Design the part that carries one shoulder of a reception robot; two a year, left and right. Datum is the shoulder axis; positions are (back, up) in mm.

- Bearing housing on the inner face: 48 mm pilot, 1.8 mm high, 35 mm free bore, four M5 on a 67 mm circle. Its bearing's outer ring, 42 mm across, ends 2 mm out from that face, and this part must hold it in.
- Four 30 mm crossbars, end on, tapped M8: (-100, -185), (-100, -45), (60, -155), (60, -70).
- Motor, 42 mm across, at (0, -104.4). It hangs on an outer plate with M5 screws 32 mm above and below its axis, must move 2.5 mm up and down, and comes out outward. Two M4 screw heads, 7 mm across and 4 mm high, stand in from that plate, 26 mm in front of and behind the motor's axis, and move with it.
- Side cover, three M5: (-45, -80), (-45, -165), (20, -165).

With the arm hanging, a 14 mm wide tongue on the shaft points up, to 27 mm from the axis, 2.5 to 7 mm out from this part's inner face. This part must stop it with the arm 23 degrees back and 103 forward, against 100 N at the hand, 0.54 m away.

Everything here is a hole pattern in one plane, so the part is a flat plate: 6 mm 6061-T6, laser-cut, then drilled, tapped and milled.

The housing's pilot needs a recess 2 mm deep. I mill one into each face, so the same plate serves left and right. The web of 2 mm between them stays, and its rim round the 35 mm bore holds the bearing's outer ring in.

The stop costs no extra piece. A window round the axis, 28 mm in radius, lets the tongue swing, and its two ends catch it. It takes nearly half of the rim in front of the bearing's outer ring; the 190 degrees or so that stay keep the ring from sliding out. At 100 N × 540 mm the tongue bears on about 21 mm² at a mean radius of 22 mm, roughly 115 MPa. 6061-T6 yields at about 275.

The motor passes through a slot 62 × 48 mm: 43 mm for its body and 5 mm for the belt's adjustment. Its length clears the two M4 heads beside the motor: they reach 29.5 mm from the axis, the slot 31. The crossbars get 9 mm holes. A 96 × 36 mm slot takes weight out between the front pair.

CAD program (CadQuery, mm):

```python
"""Side plate. x is back and y is up from the floor, so the shoulder axis lies at (0, 1090); z runs through the thickness."""

import math
import cadquery as cq

SHOULDER_Y, SHOULDER_Z = 0, 1090
PLATE = 6
CLEAR = {3: 3.4, 4: 4.5, 5: 5.5, 6: 6.6, 8: 9, 12: 13.5}  # ISO 273 medium
PROFILE = 30
COLUMN_Y = -70
CROSSBARS = [(COLUMN_Y - PROFILE, 905), (COLUMN_Y - PROFILE, 1045), (60, 935), (60, 1020)]
SIDE_POSTS = [(-45, 1010), (-45, 925), (20, 925)]
HOUSINGS = {"Wheel": ("6202", 44, 44, 68, 8, 56, 5, 29), "Shoulder": ("6004", 48, 56, 78, 8, 67, 5, 35), "Neck": ("6805", 36, 45, 70, 10, 58, 4, 33), "Wrist": ("6804", 14, 38, 54, 5, 46, 4, 28)}
PILOTS = {"Wheel": 40, "Shoulder": 48, "Wrist": 37}
PILOT = 2
SHOULDER_BELT = dict(pitch=5, teeth=(48, 16), width=15, centres=104.4, depth=2, line=0.57)  # HTD 375-5M-15
SHOULDER_MOTOR_Z = SHOULDER_Z - SHOULDER_BELT["centres"]
MOTOR_D = 42
MOTOR_SCREWS, BELT_TAKE_UP = [(-32, 0), (32, 0)], 2.5  # the motor's plate slides this far each way
SHOULDER_RANGE = (-20, 100)
OVERRUN = 3
SHOULDER_DOG = (14, 27)
DOG_SQUARE = 23


def at(x, y, z=0):
    return cq.Workplane("XY", origin=(x, y, z))


def pins(d, points):
    return cq.Workplane("XY").pushPoints(points).circle(d / 2).extrude(PLATE)


def swing_room(width, r0, r1, angles):
    """The room between two radii that a dog sweeps as it turns about the shoulder axis from one angle to the other."""

    def on(r, a, s):
        t = math.radians(a) + math.asin(s * width / 2 / r)
        return r * math.cos(t), r * math.sin(t)

    a0, a1 = angles
    return (
        at(SHOULDER_Y, SHOULDER_Z)
        .moveTo(*on(r1, a0, -1))
        .threePointArc(on(r1, (a0 + a1) / 2, 0), on(r1, a1, 1))
        .lineTo(*on(r0, a1, 1))
        .lineTo(0, 0)
        .lineTo(*on(r0, a0, -1))
        .close()
        .extrude(PLATE)
    )


plate = (
    cq.Workplane("XY")
    .polyline([(-115, 887), (-60, 887), (78, 917), (78, 1045), (36, 1132), (-36, 1132), (-115, 1064)])
    .close()
    .extrude(PLATE)
    .edges("|Z")
    .fillet(10)
)
plate = plate.cut(at(-84, 975).slot2D(96, 36, 90).extrude(PLATE))

plate = plate.cut(pins(HOUSINGS["Shoulder"][7], [(SHOULDER_Y, SHOULDER_Z)]))
ends = 90 - SHOULDER_RANGE[1] - OVERRUN, 90 - SHOULDER_RANGE[0] + OVERRUN
plate = plate.cut(swing_room(SHOULDER_DOG[0], DOG_SQUARE / 2, SHOULDER_DOG[1] + 1, ends))  # its ends stop the shaft's tongue
plate = plate.cut(
    at(SHOULDER_Y, SHOULDER_Z)
    .polarArray(HOUSINGS["Shoulder"][5] / 2, 45, 360, 4)
    .circle(CLEAR[5] / 2)
    .extrude(PLATE)
)
plate = plate.cut(pins(CLEAR[5], SIDE_POSTS))

plate = plate.cut(
    at(SHOULDER_Y, SHOULDER_MOTOR_Z).slot2D(62, MOTOR_D + 1 + 2 * BELT_TAKE_UP).extrude(PLATE)
)  # the motor comes out through it
plate = plate.cut(pins(5, [(SHOULDER_Y, SHOULDER_MOTOR_Z + z) for z, _ in MOTOR_SCREWS]))
plate = plate.cut(pins(CLEAR[8], CROSSBARS))

for z in (0, PLATE - PILOT):  # a recess in each face, so that the plate serves on either side
    plate = plate.cut(at(SHOULDER_Y, SHOULDER_Z, z).circle(PILOTS["Shoulder"] / 2).extrude(PILOT))

result = plate
```
